Two small air cylinders handle the cartons in a packing cell: one is a gate that stops them, the other squeezes them against a rail. Both need the same face piece.

It goes on the cylinder's front plate, 50 mm wide and 28 mm high, which has two M5 threads 28 mm apart, level and centred, 11 mm deep. The squeezing one passes through a notch in a guide rail, 104 mm wide and 34 mm high; the notch's lower edge is 1 mm below the plate's.

The clamp pushes printed cardboard with up to 60 N and must not mark it. On the gate, cartons run into the end of the piece with knocks of about 100 N and slide along it as it draws back. No metal may touch a carton. It gets wiped wet. Make it cheap to replace: 80 a year.

Cardboard rubs on this piece, so it is HDPE: slippery, soft enough not to scuff print, and unharmed by water. It is sawn from strip, then drilled and counterbored, so a spare costs little. A sharp sawn edge can scuff print as the gate draws back along a carton, so all its outer edges are rounded to 1 mm.

At 100 mm long it passes the 104 mm notch with 2 mm at each end. Its height of 28 mm matches the cylinder's plate. The clamp's 60 N then spreads over 2,390 mm², without the counterbores and the rounded edges, or 0.025 MPa, too little to dent a carton.

The pad is 15 mm thick. That gives the gate a solid end for cartons to run into, and room to sink the screws. The counterbores are 10 mm wide and 7 deep, so a 5 mm screw head lies 2 mm below the face. Eight millimetres of plastic stays under each head, and an M5 x 16 screw reaches 8 mm into the plate.

The model, in CadQuery:

```python
"""Pusher pad."""

import cadquery as cq

CLEAR = {3: 3.4, 4: 4.5, 5: 5.5, 6: 6.6, 8: 9, 10: 11, 16: 17.5}  # ISO 273 medium

PUSHER_H = 30
PUSHER_RODS = (-14, 14)
PUSHER_PAD_T = 15
PUSHER_PAD_R = 1  # on all outer edges, which printed cartons slide along

mouths = [(x, 0) for x in PUSHER_RODS]
result = (
    cq.Workplane("XY")
    .box(100, PUSHER_H - 2, PUSHER_PAD_T, centered=(True, True, False))
    .edges()
    .fillet(PUSHER_PAD_R)
    .copyWorkplane(cq.Workplane("XY", origin=(0, 0, PUSHER_PAD_T)))
    .pushPoints(mouths)
    .cboreHole(CLEAR[5], 10, 7)
)
```
